This part is the duct round a thruster's propeller, in sea water from -2 to 30 °C. Measure stations in mm from its outlet plane toward the nose.

The propeller is 101.2 mm across the tips, which sweep stations 22 to 36. It drives water both ways, mostly out of the outlet. Four struts, 90° apart, hold the duct from inside. Their ends lie between stations 46 and 63 and will be cut to suit its inner face. Each has an M3 thread at station 58.8, square to a 15° cone that opens toward the nose and is 107.2 mm across there.

Assume the duct may carry the full 66 N of thrust. Keep it within 130 mm outside and behind station 84, where a clamp begins. The whole thruster is tight on mass. We build 300 a year, and tooling must pay back in one year.

Black acetal does not corrode and weighs about 170 g here; aluminium would weigh about 330 g. At 300 a year it is turned from tube, which needs no mould.

The throat is 102.8 mm, so the tips have 0.8 mm. At -2 °C the bore shrinks by about 0.25 mm on the diameter and 0.68 mm is left at the tips.

The struts' 15° cone becomes the inlet bell. It meets the throat at station 50.5, ahead of the blades, with a 20 mm blend radius. The outlet flares to 110.8 over the last 9 mm, so water also enters cleanly when running astern. Both rims are rounded.

Outside, the duct tapers from 116 to 114. The four screw seats are counterbored square to the bell and leave 1.8 mm under each head. That sinks a low M3 head just below the surface, and each screw carries about 66 / 4 = 16.5 N.

The model, in build123d:

```python
"""Nozzle."""

import math
from build123d import *

M3_CLEAR, M3_HEAD_BORE = 3.4, 6
NOZZLE_D = 116
NOZZLE_OUTLET_D = 114
NOZZLE_LENGTH = 67
THROAT_D = 102.8
FLARE_D = 110.8
FLARE_Z = 9
BELL_Z = 50.5
BELL_ANGLE = 15
NOZZLE_SCREW_Z = 58.8  # where the screws cross the bell
NOZZLE_SEAT = 1.8  # wall left under their heads
STRUTS = 4
UP = (Align.CENTER, Align.CENTER, Align.MIN)
DOWN = (Align.CENTER, Align.CENTER, Align.MAX)


def tan(degrees):
    return math.tan(math.radians(degrees))


def R(size):
    """A corner with this radius."""
    return "radius", size


def corners(points):
    """Works the corners of a closed outline of (u, v[, corner]). Each gives nodes (u, v, radius of the arc that ends there); a positive radius turns left."""
    worked = []
    for k, (u, v, *corner) in enumerate(points):
        if not corner:
            worked.append([(u, v, 0)])
            continue
        here, (kind, size) = Vector(u, v), corner[0]
        back, on = ((Vector(*points[i % len(points)][:2]) - here).normalized() for i in (k - 1, k + 1))
        leg = size / tan(back.get_angle(on) / 2) if kind == "radius" else size
        radius = math.copysign(size, on.cross(back).Z) if kind == "radius" else 0
        start, end = here + back * leg, here + on * leg
        worked.append([(start.X, start.Y, 0), (end.X, end.Y, radius)])
    return worked


def outline(points, plane=Plane.XY):
    """The sketch of a closed outline."""
    nodes = sum(corners(points), [])
    with BuildSketch(mode=Mode.PRIVATE) as sketch:
        with BuildLine():
            for (*start, _), (*end, radius) in zip(nodes, nodes[1:] + nodes[:1]):
                if radius:
                    RadiusArc(tuple(start), tuple(end), -radius)
                else:
                    Line(tuple(start), tuple(end))
        make_face()
    return plane * sketch.sketch


def half_section(outside, inside):
    """The sketch of a turned piece, from its outside and its inside as (diameter, station[, corner]), both from rear to front."""
    return outline([(d / 2, *rest) for d, *rest in outside + inside[::-1]], Plane.XZ)


def radial(radius, z, degrees=0, lean=0):
    """A place on a round face, with its z pointing outward and leaning toward the outlet."""
    return Rot(0, 0, degrees) * Pos(radius, 0, z) * Rot(0, 90 + lean, 0)


def bell_d(z):
    return THROAT_D + 2 * (z - BELL_Z) * tan(BELL_ANGLE)


STRUT_ANGLES = [k * 360 / STRUTS for k in range(STRUTS)]
NOZZLE_SCREW = radial(bell_d(NOZZLE_SCREW_Z) / 2, NOZZLE_SCREW_Z, lean=BELL_ANGLE)
NOZZLE = (
    [(NOZZLE_OUTLET_D, 0, R(0.8)), (NOZZLE_D, NOZZLE_LENGTH - 5), (NOZZLE_D, NOZZLE_LENGTH, R(1.2))],
    [(FLARE_D, 0, R(0.8)), (THROAT_D, FLARE_Z, R(30)), (THROAT_D, BELL_Z, R(20)), (bell_d(NOZZLE_LENGTH), NOZZLE_LENGTH, R(1.2))],
)

with BuildPart() as nozzle:
    revolve(half_section(*NOZZLE), Axis.Z)
    with Locations(*[Rot(0, 0, a) * NOZZLE_SCREW * Pos(0, 0, NOZZLE_SEAT) for a in STRUT_ANGLES]):
        Cylinder(M3_HEAD_BORE / 2, 5, align=UP, mode=Mode.SUBTRACT)
        Cylinder(M3_CLEAR / 2, 4, align=DOWN, mode=Mode.SUBTRACT)

result = nozzle.part
```
